Two of these locate a gripper on a robot's adapter plate, 100 mm apart, so that it returns to the same place after service. Each sits half in the gripper's base, in a 12 H7 seat 2.6 mm deep measured from the joint face, and half in a like 12 mm seat in the plate, at least 2.6 mm deep; an M10 screw passes through its middle. The screws clamp the joint and carry the loads, so the piece only has to position, go in and out by hand, and not rust in place. 1600 are needed a year.

The seats and the screw leave a ring with a thin wall. Outside it is 11.98 mm, so it slides into a 12 mm seat by hand with little play. The bore is 10.3 mm, which clears the M10 screw by 0.15 mm all round, so the screw can't push the gripper off its position. That leaves a wall of 0.84 mm, enough for a piece that only locates.

At 5 mm long it fills the gripper's seat and stands out by 2.4 mm. The plate's seat is deeper than that, so the two faces close on each other and not on the sleeve. Chamfers of 0.3 mm at both ends help it find the seats.

It is turned from 303 stainless, so it doesn't rust fast in the aluminium, and ground centreless, because the outside diameter is the one size that matters.

CAD program (CadQuery, mm):

```python
"""Base sleeve."""

import cadquery as cq

SLEEVE_PLAY = 0.02
LEAD_IN = 0.3
BASE_SLEEVE_D = 12
BASE_SLEEVE_BORE = 10.3
BASE_SLEEVE_L = 5
d = BASE_SLEEVE_D - SLEEVE_PLAY
bore = BASE_SLEEVE_BORE
length = BASE_SLEEVE_L
edge = LEAD_IN

result = (
    cq.Workplane("XY")
    .circle(d / 2)
    .extrude(length)
    .edges("%CIRCLE")
    .chamfer(edge)
    .faces(">Z")
    .workplane(origin=(0, 0, length))
    .hole(bore)
)
```
